- Upright cross piece at the nose of a welded machine frame. It ties the bumper's backing plate to the floor plate above.
- Datum: underside of the floor plate, on the centre line.
- The floor plate is 5 mm steel. It has two slots of 20.3 × 5.3 mm, 110 mm each side of the centre.
- The backing plate's top lies 81 mm below the datum. It is 8 mm steel, and its rear edge is in line with the slots' rear side.
- The floor plate allows a width of 310 mm here.
- Worst load: the machine pushes against a wall with 500 N, which acts rearward on the backing plate, 85 mm below the datum.
- Wet floors and detergent. 300 a year.

The piece only has to fill the height between two plates and carry a push across its thickness. A flat laser-cut blank of 5 mm S235 does that, welded along both long edges and powder coated with the frame.

It is 300 mm wide and 81 mm high. If it took the whole push alone, the bending at its top edge would be 500 × 85 / (300 × 5² / 6) = 34 MPa, far below the steel's yield of 235 MPa.

Two tabs, 20 mm wide, stand in the floor plate's slots and place the piece for welding without a fixture. They rise 4.5 mm into the 5 mm plate, so nothing stands proud of its top.

The model, in build123d:

```python
"""Front member, drawn flat: x runs across the machine, y is the height above the ground, and z runs forward from its rear face.
The datum, the floor plate's underside, lies at y = 265."""

import math
from build123d import *

FLOOR_Z = 270  # top of the floor plate, above the ground
PLATE = 5
THICK = 8
UNDER_Z = FLOOR_Z - PLATE
TAB = (20, 4.5)
MEMBER_TAB = 110
FRONT_HALF = 150
BAR_Z = 176
Z = Vector(0, 0, 1)


def outline(corners, inset=0):
    """A face through corners (u, v) or (u, v, radius), with all its edges moved in by inset."""
    points = [Vector(c[0], c[1]) for c in corners]
    sense = math.copysign(1, sum(a.cross(b).Z for a, b in zip(points, points[1:] + points[:1])))
    edges, ends = [], []
    for k, point in enumerate(points):
        before, after = (point - points[k - 1]).normalized(), (points[(k + 1) % len(points)] - point).normalized()
        point += Z.cross(before + after) * (sense * inset / (1 + before.dot(after)))
        turn = math.atan2(before.cross(after).Z, before.dot(after))
        radius = corners[k][2] - math.copysign(1, turn) * sense * inset if corners[k][2:] and corners[k][2] else 0
        run = max(radius, 0) * math.tan(abs(turn) / 2)
        ends.append((point - before * run, point + after * run))
        if run:
            edges.append(Edge.make_tangent_arc(ends[-1][0], before, ends[-1][1]))
    edges += [Edge.make_line(a[1], b[0]) for a, b in zip(ends, ends[1:] + ends[:1]) if (a[1] - b[0]).length > 1e-6]
    face = Face(Wire(edges))
    return face if face.normal_at().Z > 0 else -face


def mirrored(half):
    """The corners of a symmetric outline, from those of its +u half."""
    return [*half, *((-c[0], *c[1:]) for c in half[::-1] if c[0])]


def slab(w, h, r=0, u=0, v=0):
    """The corners of a rectangle about (u, v)."""
    return [(u + a * w / 2, v + b * h / 2, r) for a, b in ((1, -1), (1, 1), (-1, 1), (-1, -1))]


def tabs(edge, *spots):
    """Tabs that stand out of a plate's edge at that height."""
    return [outline(slab(TAB[0], 2 * TAB[1], 0, u, edge)) for u in spots]


BAR_TOP = BAR_Z + THICK

with BuildPart() as plate:
    with BuildSketch():
        add([outline(mirrored([(FRONT_HALF, UNDER_Z), (FRONT_HALF, BAR_TOP)])), *tabs(UNDER_Z, -MEMBER_TAB, MEMBER_TAB)])
    extrude(amount=PLATE)

result = plate.part
```
